A sliding carrier has two cheeks 25.8 mm apart and 74 mm tall beside a 25 mm square post, and this piece closes it in front of the post. With the carrier's foot and the post's axis as datum, the piece must stay 12.9 mm or more in front of the axis, and a hinged arm's tail sweeps a 26.2 mm radius about a bolt 44 mm in front and 41 mm up; a stop's tongue, 12 mm wide and 4 mm thick, enters it sloping 1.5° down toward the post, centred 54.7 mm up, and pushes upward with at most 8.8 kN, while the post presses on its lower end with about 3.4 kN. Outdoor use, 40,000 a year.

Between the post's clearance and the sweep of the tail there is 44 - 26.2 - 12.9 = 4.9 mm. I use 4 mm S355 strip, which leaves 0.9 mm for the tail to pass.

The plate is as tall as the carrier, 74 mm, so the post finds a bearing right down to the foot, where the load presses hardest. It is 25.5 mm wide and drops between the cheeks with 0.15 mm a side for welding.

The slot is 4.15 mm high. Its flanks are straight for 12 mm, the tongue's full width, with round ends beyond. If the tongue carried all 8.8 kN, it would bear on 12 mm of nearly the full thickness with about 190 MPa, well under yield. The strip is bought at the plate's own width, so the press only punches the slot and shears to length. It is zinc plated after welding.

The part in FreeCAD (millimetres):

```python
"""Collar plate, lying flat: x runs up the carrier from the plate's mid-height, 37 mm above the foot, and z from its front face toward the post."""

import math
import FreeCAD as App
import Part
from FreeCAD import Vector

TUBE = 25
PLAY = 0.4  # round the upright in its slider, and between each tube and its cheeks
U_INSIDE = TUBE + 2 * PLAY  # between the carrier's cheeks
PLATE_T = 4  # strip for this plate and for the stop with its tongue
FIT_UP = 0.15  # where welded pieces go into each other
LOW_Y, LOW_Z = -44, 41  # the arm's pivot, from the post's axis (minus is in front) and the carrier's foot
RAKE = 1.5  # degrees by which the open arm rises toward its front


def arm_top(y):
    """The height of the open arms' upper face, and of the cheeks' edges beside it."""
    return LOW_Z + TUBE / 2 / math.cos(math.radians(RAKE)) - (y - LOW_Y) * math.tan(math.radians(RAKE))


SLIDER_H = 74
PLATE_W = U_INSIDE - 2 * FIT_UP
PLATE_Y = -TUBE / 2 - PLAY - PLATE_T
TONGUE_W = 12
TONGUE_SLOT = PLATE_T + FIT_UP
TONGUE_Z = arm_top(PLATE_Y) + PLATE_T - TONGUE_SLOT / 2

# it closes the collar down to the slider's foot
plate = Part.makeBox(SLIDER_H, PLATE_W, PLATE_T, Vector(-SLIDER_H / 2, -PLATE_W / 2, 0))

x = TONGUE_Z - SLIDER_H / 2
r = TONGUE_SLOT / 2
y = TONGUE_W / 2
outline = Part.Wire([
    Part.LineSegment(Vector(x + r, -y, 0), Vector(x + r, y, 0)).toShape(),
    Part.Arc(Vector(x + r, y, 0), Vector(x, y + r, 0), Vector(x - r, y, 0)).toShape(),
    Part.LineSegment(Vector(x - r, y, 0), Vector(x - r, -y, 0)).toShape(),
    Part.Arc(Vector(x - r, -y, 0), Vector(x, -y - r, 0), Vector(x + r, -y, 0)).toShape(),
])
slot = Part.Face(outline).extrude(Vector(0, 0, PLATE_T))

result = plate.cut(slot)
Part.show(result)
```
